- Dark insert that reads as the glazed cockpit on a toy aircraft's light body; it must sit flush, with no mark on its face.
- Datum: body centre, x aft, z up, mm.
- Opening: x -59 to 39. Half width 0.5 at the front tip, 8.2 at x -5, 6.6 from x -1.5 to 13, and 1.2 at the rear tip. Its flanks slope at 45°.
- Body surface to continue: ellipses about z 0, half width x height 7.1 x 14.5 at x -45, 11.6 x 19.9 at x 0, 9.3 x 17.4 at x 39. Body wall: 1, in ABS.
- Two webs below, tops at z 10.4 (x -26) and 13 (x 16), 2.2 deep, each with a 2.0 hole on the centre line.
- The opening's floor has a slot at the rear tip, x 35 to 39, 2.0 wide, with free air below.
- Handling and crash knocks only; 100,000 a year.

Moulding the insert in black ABS gives the second colour without paint, and ABS cements well to a body of its own kind.

It is a 1 mm shell that follows the body's ellipses. Its edge slopes at 45° like the opening, with 0.05 mm of height left for cement, so it centres itself as it goes down. Two posts stand on the webs and set the height. Below them, 1.8 mm pegs enter the 2.0 mm holes.

The panes are sunk by 0.2 mm. The wall steps in behind them, so it stays 1 mm thick and does not show sink marks there.

Solid posts would be 2.6 mm thick where they meet the 1 mm shell, against the usual 0.5 to 0.6 mm, and would show as two sink marks on the centre line. So each post with its peg is a cross of two ribs within the same diameters, 0.6 mm thick at the shell and narrowing to 0.4 mm at the peg's tip.

No part of the face may carry a gate. A lug 1.6 mm wide and 1 mm thick therefore hangs under the rear tip, down to z 13, and the melt enters at its foot. It passes the slot with 0.2 mm at each side and ends below the body's wall, out of sight.

The part in CadQuery (millimetres):

```python
"""Cockpit."""

import math
import cadquery as cq

DRAFT, SHUT_OFF = 0.7, 4                    # on walls, and where steel of the mould shuts on steel
GAP = 0.05                                  # cement line
WALL = 1
FUSELAGE = [(-73, 1.6, 7), (-67, 3.4, 9.1), (-60, 4.9, 11.2), (-45, 7.1, 14.5), (-30, 9.3, 17.3), (-15, 10.9, 19.2), (0, 11.6, 19.9),
            (20, 11.1, 19.2), (39, 9.3, 17.4), (55, 7.6, 14.4), (67, 5.6, 11.4), (75, 3.2, 8.9)]          # x, half width, height
COCKPIT = [(-59, 0.5), (-52, 2.6), (-44, 4.2), (-32, 5.9), (-19, 7.3), (-5, 8.2), (-1.5, 6.6), (13, 6.6), (20.5, 4), (31, 3), (39, 1.2)]
PANE = [(-43.8, 5), (-43, 3.2), (-30.5, 4.4), (-12.3, 6.2), (-9.5, 4.9), (14, 4.9), (15, 7)]
PANE_DEEP = 0.2
PEGS, PEG_D = [(-26, 10.4), (16, 13)], 1.8  # x and top of the webs that carry the cockpit
WEB_H = 2.2
PEG_RIB = (0.6, 0.4)                        # thickness of the ribs of a post and its peg, at the shell and at the tip
GATE_LUG_T, GATE_LUG_W = 1, 1.6             # a lug under the cockpit's rear tip takes the gate, in free air below the body's wall
GATE_LUG_TOP = 17
GATE_LUG_FOOT = 13


def both_sides(half):
    """A whole outline from its half at +y."""
    return [(x, -y) for x, y in half] + half[::-1]


def prism(outline, z0, z1):
    return cq.Workplane("XY", origin=(0, 0, z0)).polyline(outline).close().extrude(z1 - z0)


def post(d, z0, z1, draft=DRAFT):
    """A round boss of diameter d at z0 that narrows toward z1."""
    high = abs(z1 - z0)
    start, way = cq.Vector(0, 0, z0), cq.Vector(0, 0, z1 - z0)
    if not draft:
        return cq.Workplane(obj=cq.Solid.makeCylinder(d / 2, high, start, way))
    return cq.Workplane(obj=cq.Solid.makeCone(d / 2, d / 2 - high * math.tan(math.radians(draft)), high, start, way))


def oval_loft(rows):
    """A smooth body through upright ellipses (x, y, half width, height)."""
    wires = [cq.Wire.makeEllipse(high, half, cq.Vector(x, y, 0), cq.Vector(1, 0, 0), cq.Vector(0, 0, -1))
             for x, y, half, high in rows]
    return cq.Workplane(obj=cq.Solid.makeLoft(wires))


def fuselage(inset=0):
    rows = [(x, 0, half - inset, high - inset) for x, half, high in FUSELAGE]
    rows[0], rows[-1] = (rows[0][0] + inset, *rows[0][1:]), (rows[-1][0] - inset, *rows[-1][1:])
    return oval_loft(rows)


def cockpit_seat(lift=0):
    """The room that the cockpit fills: its flanks pass through the cockpit's edge at 45 degrees, as the seat of a keystone."""
    wires = []
    for k, (x, y) in enumerate(COCKPIT):
        half, high = fuselage_at(x)
        keel = high * math.sqrt(1 - (y / half) ** 2) - y + lift
        at = x + lift * ((k == 0) - (k == len(COCKPIT) - 1))
        outline = [(0, keel), (13, keel + 13), (13, 45), (-13, 45), (-13, keel + 13)]
        wires.append(cq.Wire.makePolygon([cq.Vector(at, v, z) for v, z in outline], close=True))
    return cq.Workplane(obj=cq.Solid.makeLoft(wires, True))


def gate_lug():
    """Its rear face runs on from the cockpit's end, with draft; its flanks lean as the mould's shut-off does."""
    end, high = COCKPIT[-1][0] - GAP, GATE_LUG_TOP - GATE_LUG_FOOT
    draft, lean = (high * math.tan(math.radians(angle)) for angle in (DRAFT, SHUT_OFF))
    wires = []
    for z, back, half in ((GATE_LUG_TOP, 0, GATE_LUG_W / 2), (GATE_LUG_FOOT, draft, GATE_LUG_W / 2 - lean)):
        outline = both_sides([(end - GATE_LUG_T + back, half), (end + back, half)])
        wires.append(cq.Wire.makePolygon([cq.Vector(x, y, z) for x, y in outline], close=True))
    return cq.Workplane(obj=cq.Solid.makeLoft(wires, True))


def peg(x, top):
    """A post with its peg below, as a cross of two ribs that narrow downward; a solid one would sink the face."""
    root, tip = fuselage_at(x)[1] - WALL / 2, top - WEB_H
    thick, thin = PEG_RIB[0] / 2, PEG_RIB[1] / 2
    rib = [(-thin, tip), (thin, tip), (thick, root), (-thick, root)]
    cross = (
        cq.Workplane("XZ").polyline(rib).close().extrude(PEG_D, both=True)
        .union(cq.Workplane("YZ").polyline(rib).close().extrude(PEG_D, both=True))
    )
    return (
        post(PEG_D + 0.8, root, top)
        .union(post(PEG_D, top, tip, 0))
        .intersect(cross)
        .translate((x, 0, 0))
    )


def make_cockpit():
    bands = (
        prism(PANE + [(PANE[-1][0], 10), (PANE[0][0], 10)], 8.8, 25)
        .mirror("XZ", union=True)
        .cut(fuselage(PANE_DEEP))
    )
    # the wall steps in behind the panes
    steps = prism([(x, y - WALL) for x, y in PANE + [(PANE[-1][0], 12), (PANE[0][0], 12)]], 0, 25)
    hollow = fuselage(WALL).cut(steps.mirror("XZ", union=True))
    p = (
        fuselage()
        .intersect(cockpit_seat(GAP))
        .cut(fuselage(PANE_DEEP + WALL))
        .cut(hollow)
        .cut(bands)
    )
    for x, top in PEGS:
        p = p.union(peg(x, top))
    return p.union(gate_lug())


def fuselage_at(x):
    """Half width and height of the fuselage at x."""
    for (x0, w0, h0), (x1, w1, h1) in zip(FUSELAGE, FUSELAGE[1:]):
        if x <= x1:
            t = (x - x0) / (x1 - x0)
            return w0 + t * (w1 - w0), h0 + t * (h1 - h0)


result = make_cockpit()
```
